Chassis floor of a tall 45 kg indoor robot; mass here helps it stand. Datum: robot centre, x along the axle, front −y; underside 70 mm above the floor.

- Casters (±113, ±223): M4, 46 square.
- Wheels 150 × 48 at x ±197, axle 75 above the floor, drawn off 36 outward. Carriers, 66 fore-and-aft, from x 138; 42 mm motors inboard to x 15.
- Pivot blocks (±149, −150): M5 at (±18.5, −21) and (±18.5, 13), 4 mm dowels at (±18.5, −11).
- Pillars M8 (±90, ±60); posts M6 (±149, 54); standoffs M5 (±178, 140), (±188, −104), (±55, −215).
- Battery M4 (±18, 145 ± 60).
- Skirt M5, radius 274, ±41° and ±125° from front, floating 1.5.
- Bumper mounts M4, radius 271, ±60° and ±140°; three switches, M3, radius 272 about (0, −8), 0° and ±69°.
- Sensors 12 across: (±100, ±262), (±205, ±191).
- Scanner screws reached from below at (0, −185).
- Bumper wall 303 ahead, 295 elsewhere; stroke 12.
- 120 yearly.

Everything bolts to one flat piece, so I laser-cut it from 4 mm S235 steel and coat it. It weighs about 6.5 kg. Aluminium would save some 4 kg just where the robot wants mass. Four millimetres also gives an M4 thread over five turns, so casters, battery and bumper mounts need no nuts.

The radius is 291 mm: the bumper's front wall, 303 out, lands on the rim after 12.

Each drive gets one stepped opening: 54 wide round the motor, 80 round the carrier and 160 round the wheel. It runs out to x 257, so the wheel can be drawn off its axle. About 23 mm of rim remains at the opening's outer corners, and a 24 mm bridge between the two openings.

The skirt's holes are 8 mm for M5, which gives the float. Dowel holes are 4.1 mm, so the pivot blocks slip in and keep their direction. A coat of 0.07 mm on the wall would close them to under 4 mm, so a 4.1 mm drill clears them after coating. An 82 mm hole gives access to the scanner's screws. The rim and the large openings are chamfered 0.5 mm on both faces, because hands reach in there.

CAD program (CadQuery, mm):

```python
"""Base plate. Drawn with its underside at z = 0, which is 70 mm above the floor."""

import math
import cadquery as cq

PLAY = 0.3
HEM_LEAD = 8  # the hem, which is the bumper, is flush at the sides and behind; in front it leads the skirt, so that it meets a wall or shin first
BASE_THICK, BASE_R = 4, 291
BASE_CHAMFER, BASE_WINDOW = 0.5, 64  # breaks the rim and every opening that a hand enters; the two openings under the battery
CLEAR = {3: 3.4, 4: 4.5, 5: 5.5, 6: 6.6, 8: 9}  # clearance holes, ISO 273 medium
FLOAT = {4: 8, 5: 8}  # holes under large washers, which take up what formed and bonded shells stray


def corners(x, y, at=(0, 0)):
    """Four places at plus and minus x and y about a middle."""
    return [(at[0] + a * x, at[1] + b * y) for b in (-1, 1) for a in (1, -1)]


def pair(x, y):
    return [(x, y), (-x, y)]


def from_front(radius, turns):
    """Places on a circle, in degrees from the front over +x."""
    return [(radius * math.sin(math.radians(turn)), -radius * math.cos(math.radians(turn))) for turn in turns]


CASTERS = corners(113, 223)
CASTER_HOLES = corners(23, 23)
PILLARS = corners(90, 60)
DECK_STANDOFFS = pair(178, 140)
SCANNER_STANDOFFS = pair(188, -104) + pair(55, -215)
SCANNER_Y = -185
SCANNER_WAY = 82
BATTERY_Y = 145
STRAP_HOLES = corners(18, 60, (0, BATTERY_Y))
FOOT_R = 274
FOOT_TURNS = (41, -41, 125, -125)
SKIRT_SCREWS = from_front(FOOT_R, FOOT_TURNS)
HEM_MOUNTS = from_front(271, (60, -60, 140, -140))
BUMPER_R = 272
BUMPER_TURNS = (0, 69, -69)
BUMPER_HOLES = [(11.1, 5.15), (-11.1, -5.15)]
CLIFF_INNER = corners(100, 262)
CLIFF_OUTER = corners(205, 191)
CLIFF_D = 12
CLIFF_SENSORS = CLIFF_INNER + CLIFF_OUTER
WHEEL_D = 150
WHEEL_WIDE = 48
WHEEL_X = 197
MOTOR_D = 42
PIVOT_Y = -150
POST_Y = 54
CARRIER_X = 138
CARRIER_THICK = 22
CARRIER_HUB = 33
FORK_CHEEK = 18.5
FORK_SCREWS = pair(FORK_CHEEK, -21) + pair(FORK_CHEEK, 13)
FORK_DOWELS = pair(FORK_CHEEK, -11)
DOWEL_HOLE = 4.1
POST_X = CARRIER_X + CARRIER_THICK / 2
POSTS, PIVOTS = pair(POST_X, POST_Y), pair(POST_X, PIVOT_Y)


def shifted(holes, at):
    return [(at[0] + x, at[1] + y) for x, y in holes]


def pierce(plate, *patterns):
    """Drills (diameter, places) patterns through the plate."""
    for diameter, places in patterns:
        plate = plate.pushPoints(places).hole(diameter)
    return plate


def bumper_place(turn):
    return cq.Location((0, -HEM_LEAD, 0), (0, 0, 1), turn) * cq.Location((0, -BUMPER_R, 0))


BUMPER_SCREWS = [(bumper_place(turn) * cq.Location((x, y, 0))).toTuple()[0][:2] for turn in BUMPER_TURNS for x, y in BUMPER_HOLES]
BASE_THREADS = [hole for at in CASTERS for hole in shifted(CASTER_HOLES, at)] + STRAP_HOLES + HEM_MOUNTS
PIVOT_SCREWS, PIVOT_DOWELS = ([hole for at in PIVOTS for hole in shifted(holes, at)] for holes in (FORK_SCREWS, FORK_DOWELS))


def wheel_bay():
    """Room for motor, carrier and wheel, and to draw the wheel off its axle."""
    wheel_in, wheel_out = WHEEL_X - WHEEL_WIDE / 2, WHEEL_X + WHEEL_WIDE / 2
    motor, carrier, wheel = MOTOR_D / 2 + 6, CARRIER_HUB + 7, WHEEL_D / 2 + 5
    side = [
        (12, motor),
        (CARRIER_X - 4, motor),
        (CARRIER_X - 4, carrier),
        (wheel_in - 4, carrier),
        (wheel_in - 4, wheel),
        (wheel_out + 36, wheel),
    ]
    outline = side + [(x, -y) for x, y in reversed(side)]
    return cq.Workplane("XY").polyline(outline).close().extrude(BASE_THICK).edges("|Z").fillet(4)


bay = wheel_bay()
plate = (
    cq.Workplane("XY", origin=(0, 0, BASE_THICK))
    .circle(BASE_R)
    .extrude(-BASE_THICK)
    .cut(bay)
    .cut(bay.rotate((0, 0, 0), (0, 0, 1), 180))
)
plate = pierce(plate, (SCANNER_WAY, [(0, SCANNER_Y)]), (BASE_WINDOW, pair(76, BATTERY_Y)))

# the rim and the large openings are broken before the small holes are drilled
plate = plate.faces("|Z").edges().chamfer(BASE_CHAMFER)

result = pierce(
    plate,
    (4, BASE_THREADS),
    (3, BUMPER_SCREWS),
    (DOWEL_HOLE, PIVOT_DOWELS),
    (CLEAR[5], DECK_STANDOFFS + SCANNER_STANDOFFS + PIVOT_SCREWS),
    (FLOAT[5], SKIRT_SCREWS),
    (CLEAR[6], POSTS),
    (CLEAR[8], PILLARS),
    (CLIFF_D + PLAY, CLIFF_SENSORS),
)
```
